This wheel takes the drive from a servo's motor pinion and passes it to a smaller steel pinion on its own axis. Datum: the bush face under the gear, heights upward.

Motor pinion: 9 teeth, module 0.3, 20 degrees, shift +0.4, at 8.25 mm centres, from -0.5 to 2.0 mm. Leave 0.05 mm of backlash in the mesh.

The steel pinion has 11 teeth, module 0.3, shift +0.4. Its teeth run on as a stub, turned down to 3.62 mm and 1.2 mm long, that enters your wheel from above and must drive it without slip.

Room: a boss 6.7 mm across stands 10.75 mm from the axis, and a shroud is hollowed to 7.33 mm radius. Another wheel turns above 1.9 mm.

At stall the motor gives 8 mN m and this wheel 41 mN m. It runs at up to 3,200 rpm at 6 V, in grease. 50,000 a year.

At 8.25 mm centres the wheel needs 2 x 8.25 / 0.3 - 9 = 46 teeth, with a shift of -0.4 to match the pinion. The tips come to 14.16 mm across, which leaves about 0.3 mm to the boss and 0.25 mm to the shroud.

The tooth load is 5.9 N. With the wheel 1.2 mm wide, as long as the stub, bending is about 55 MPa, so brass is strong enough and quick to hob.

For the joint I broach a hole with the stub's own tooth form, so 41 mN m passes by shape. It is 0.02 mm tight on flanks and tips, which keeps the two together, and open at the roots: 3.1 mm there, against 2.8 mm on the stub. A 3.8 mm cone on the upper face leads the stub in. The wheel is hobbed on this hole, so teeth and bore run true to each other. The backlash comes off the wheel's teeth.

CAD program (FreeCAD, mm):

```python
"""First wheel. z = 0 is its lower face, which runs 0.1 mm above the bush face."""

from math import acos, cos, pi, radians, sin, tan
import FreeCAD as App
import Part
from FreeCAD import Vector

WHEEL_1 = (0.3, 46, -0.4)
PINION_1 = (0.3, 11, 0.4)
FAST_BACKLASH = 0.05


def tip_r(gear):
    return gear[0] * (gear[1] / 2 + 1 + gear[2])


def root_r(gear):
    return gear[0] * (gear[1] / 2 - 1.25 + gear[2])


METAL_PRESS = 0.02
WHEEL_1_W = 1.2
STUB_1_D = 3.6
PILOT_1_D = 3.1
SOCKET_LEAD_IN = 0.1  # beyond the tips of the stub


def above(z):
    return Vector(0, 0, z)


def polar(r, angle):
    return Vector(r * cos(angle), r * sin(angle), 0)


def teeth(gear, thinner=0, tip=None, root=None, pressure_angle=20, root_fillet=0.55):
    """The outline of an involute spur gear, with a tooth on +x."""
    module, count, shift = gear
    angle, pitch_r = radians(pressure_angle), module * count / 2
    base_r, tip, root = pitch_r * cos(angle), tip or tip_r(gear), root or root_r(gear)

    def half_tooth(r):
        roll = acos(min(1, base_r / r))
        return (module * (pi / 2 + 2 * shift * tan(angle)) - thinner) / (2 * pitch_r) + tan(angle) - angle - tan(roll) + roll

    foot, step = root + root_fillet * module, 2 * pi / count
    toe = min(half_tooth(root) + 0.7 * root_fillet * module / root, 0.46 * step)
    # Arcs of one tooth, each by three (radius, angle) points: the flank in one or two, the root's fillet, the tip and the floor of the gap
    spans = ((0, 0.15, 0.35), (0.35, 0.7, 1)) if root_fillet else ((0, 0.5, 1),)
    flank = [[(r, half_tooth(r)) for r in (foot + (tip - foot) * share for share in span)] for span in spans]
    if root_fillet:
        flank.append([(foot, half_tooth(foot)), ((foot + 3 * root) / 4, (half_tooth(foot) + 2 * half_tooth(root) + toe) / 4), (root, toe)])
    arcs = [[(r, side * turn) for r, turn in arc] for arc in flank for side in (-1, 1)]
    arcs += [[(tip, side * half_tooth(tip)) for side in (-1, 0, 1)], [(root, turn) for turn in (toe, step / 2, step - toe)]]
    edges = [Part.Arc(*(polar(r, k * step + turn) for r, turn in arc)).toShape() for k in range(count) for arc in arcs]
    return Part.Face(Part.Wire(Part.sortEdges(edges)[0]))


def mouth(d):
    """The cone of a 90 degree lead-in that opens upward, d across at z = 0."""
    return Part.makeCone(0, d / 2, d / 2, above(-d / 2))


def stub_socket(pinion, stub_d, pilot_d):
    """The toothed hole of a wheel, tight on the stub's flanks and tips."""
    return teeth(pinion, METAL_PRESS, tip=stub_d / 2, root=pilot_d / 2, root_fillet=0)


wheel = teeth(WHEEL_1, FAST_BACKLASH).extrude(above(WHEEL_1_W))
wheel = wheel.cut(stub_socket(PINION_1, STUB_1_D, PILOT_1_D).extrude(above(WHEEL_1_W)))
wheel = wheel.cut(mouth(STUB_1_D + 2 * SOCKET_LEAD_IN).translated(above(WHEEL_1_W)))

result = wheel
Part.show(result)
```
